The brush roller of a robot vacuum is driven by a small gearbox at its end. This part carries the gearbox's motor, bearing and idler pin. Heights are above the roller's axis, z outboard from the faces of the cleaning head's mounting bosses, in mm.

- Bearing 10 x 19 x 5 on the roller's axis, with its outboard face at z 1.8.
- Idler pin, steel, 2 across, at height 17.2; its inboard end is at z −2.6.
- Motor inboard, axis at height 36.7, face at z −1.7: a 10 mm spigot and two M2.5 threads on 16.
- Head bosses at height 17.2, 21.2 to each side. The head also has a saddle of 23.3 bore under the bearing.
- A gear cover meets it at z 1.8, with chambers of radius 12, 16.6 and 11 round the three axes. Its four holes for 2.2 mm screws lie over the head bosses and at height 36.7, 17.3 to each side.
- The roller takes up to 0.14 N m at 1,100 rpm, through a gear of 11.2 pitch radius.
- Yearly need: 100,000.

Three axes have to stay at their distances while the teeth push with 0.14 / 0.0112 = 12.5 N. One moulding in PA6-GF30 holds all three. It is a plate 1.8 mm thick, with deeper bosses only where something is seated.

The bearing needs a light press, 18.97 mm for its 19 mm ring. The seat is moulded at 18.6 mm and reamed, so that its size doesn't depend on shrinkage. Its boss is 23 mm across and slides into the head's saddle with 0.15 mm to spare all round. The saddle only guides the gearbox in. The two screws into the head locate it, as their 2.4 mm holes leave just 0.1 mm round a 2.2 mm screw.

The idler pin is pressed 4.4 mm deep into a 1.98 mm hole. Low lips, 1.2 mm high, centre the gear cover.

Of the four screw places, the upper two don't reach the head: their screws bite into posts on the plate. The gearbox can thus be closed and tested by itself, and the lower two screws then pass through cover and plate into the head.

The model, in CadQuery:

```python
"""Drive plate. The roller's axis is at the origin; x is height and z points outboard from the faces of the head's bosses."""

import math
import cadquery as cq

DRAFT = 0.6  # degrees
SMALL_PILOT, SMALL_CLEAR, SMALL_BOSS = 1.75, 2.4, 4.6  # for thread-forming screws 2.2
SIDES = (1, -1)  # left, right
GEAR_PIN = 2
ROLLER_STAGES = [(0.6, 13, 52), (0.8, 15, 28)]  # 7.5 to 1
DRIVE_SHAFTS = [0, ROLLER_STAGES[1][0] * sum(ROLLER_STAGES[1][1:]) / 2, sum(m * (a + b) / 2 for m, a, b in ROLLER_STAGES)]  # above the roller's axis
DRIVE_ROOMS = [12, 16.6, 11]
DRIVE_PLATE = 1.8
DRIVE_SCREWS = [(DRIVE_SHAFTS[k], s * y) for k, y in ((1, 21.2), (2, 17.3)) for s in SIDES]


def tan(degrees):
    return math.tan(math.radians(degrees))


def post(at, d, z0, z1, draft=DRAFT):
    """A round post of diameter d at z0, narrowing toward z1 by the draft."""
    height = abs(z1 - z0)
    return cq.Solid.makeCone(d / 2, d / 2 - height * tan(draft), height, cq.Vector(*at, z0), cq.Vector(0, 0, z1 - z0))


def bore(points, d, z0, z1):
    return cq.Workplane("XY", origin=(0, 0, z0)).pushPoints(points).circle(d / 2).extrude(z1 - z0)


def lead_in(at, d, z, way, size=0.3):
    """A chamfer at the mouth of a hole that runs up (1) or down (-1) from z."""
    return post(at, d + 2 * size, z, z + way * (size + 0.1), 45)


def lip(at, r, z0, z1, toward, reach):
    """A tapered arc that locates a cover inside a round wall of radius r: the part that lies beyond reach in one direction."""
    beyond = cq.Workplane("XY", origin=(reach, 0, z0)).box(r - reach, 2 * r, z1 - z0, centered=(False, True, False))
    return (
        cq.Workplane(obj=post((0, 0), 2 * r - 0.2, z0, z1, 8))
        .cut(bore([(0, 0)], 2 * r - 2.8, z0, z1))
        .intersect(beyond)
        .rotate((0, 0, 0), (0, 0, 1), toward)
        .translate((*at, 0))
    )


BEARING_SEAT, BEARING_MOULDED = 18.97, 18.6  # reamed for a 6800 bearing
MOTOR_SEAT, BEARING_Z, DRIVE_PIN_Z = -1.7, DRIVE_PLATE - 5, -2.6

roller, gear, motor = [(x, 0) for x in DRIVE_SHAFTS]

# plate with ears for the screws
plate = bore([roller], 2 * (DRIVE_ROOMS[0] + 1.6), 0, DRIVE_PLATE)
for at, room in zip((gear, motor), DRIVE_ROOMS[1:]):
    plate = plate.union(bore([at], 2 * (room + 1.6), 0, DRIVE_PLATE))
for x, y in DRIVE_SCREWS[::2]:
    plate = plate.union(cq.Workplane("XY").center(x, 0).slot2D(2 * y + 5.6, 5.6, 90).extrude(DRIVE_PLATE))

# bosses
plate = (
    plate.union(post(roller, 23, 0, BEARING_Z - 1.4))
    .union(bore([motor], 23, 0, MOTOR_SEAT))
    .union(post(gear, 5, 0, DRIVE_PIN_Z - 1))
)
for at in DRIVE_SCREWS[2:]:
    plate = plate.union(post(at, SMALL_BOSS, 0, -5))

# lips for the cover
for at, room, toward, reach in ((gear, DRIVE_ROOMS[1], 90, 14), (gear, DRIVE_ROOMS[1], -90, 14), (motor, DRIVE_ROOMS[2], 0, 6)):
    plate = plate.union(lip(at, room, DRIVE_PLATE, DRIVE_PLATE + 1.2, toward, reach))

# bearing seat, with a conical floor
bearing_seat = (
    cq.Workplane("XZ")
    .polyline([
        (0, BEARING_Z - BEARING_SEAT / 2 * tan(31)),
        (BEARING_SEAT / 2, BEARING_Z),
        (BEARING_SEAT / 2, DRIVE_PLATE),
        (0, DRIVE_PLATE),
    ])
    .close()
    .revolve(360, (0, 0), (0, 1))
)
plate = (
    plate.cut(lead_in(roller, BEARING_MOULDED, DRIVE_PLATE, -1, 0.6))
    .cut(bearing_seat)
    .cut(bore([roller], 16.5, -10, 0))
)

# gear pin
plate = plate.cut(lead_in(gear, GEAR_PIN, DRIVE_PLATE, -1)).cut(bore([gear], GEAR_PIN - 0.02, DRIVE_PIN_Z, 5))

# face of a 385 motor
plate = (
    plate.cut(lead_in(motor, 10.1, MOTOR_SEAT, 1))
    .cut(bore([motor], 10.1, -5, 5))
    .cut(bore([(motor[0], s * 8) for s in SIDES], 2.8, -5, 5))
)

# screws
result = plate.cut(bore(DRIVE_SCREWS[:2], SMALL_CLEAR, -6, 5)).cut(bore(DRIVE_SCREWS[2:], SMALL_PILOT, -6, 5))
```
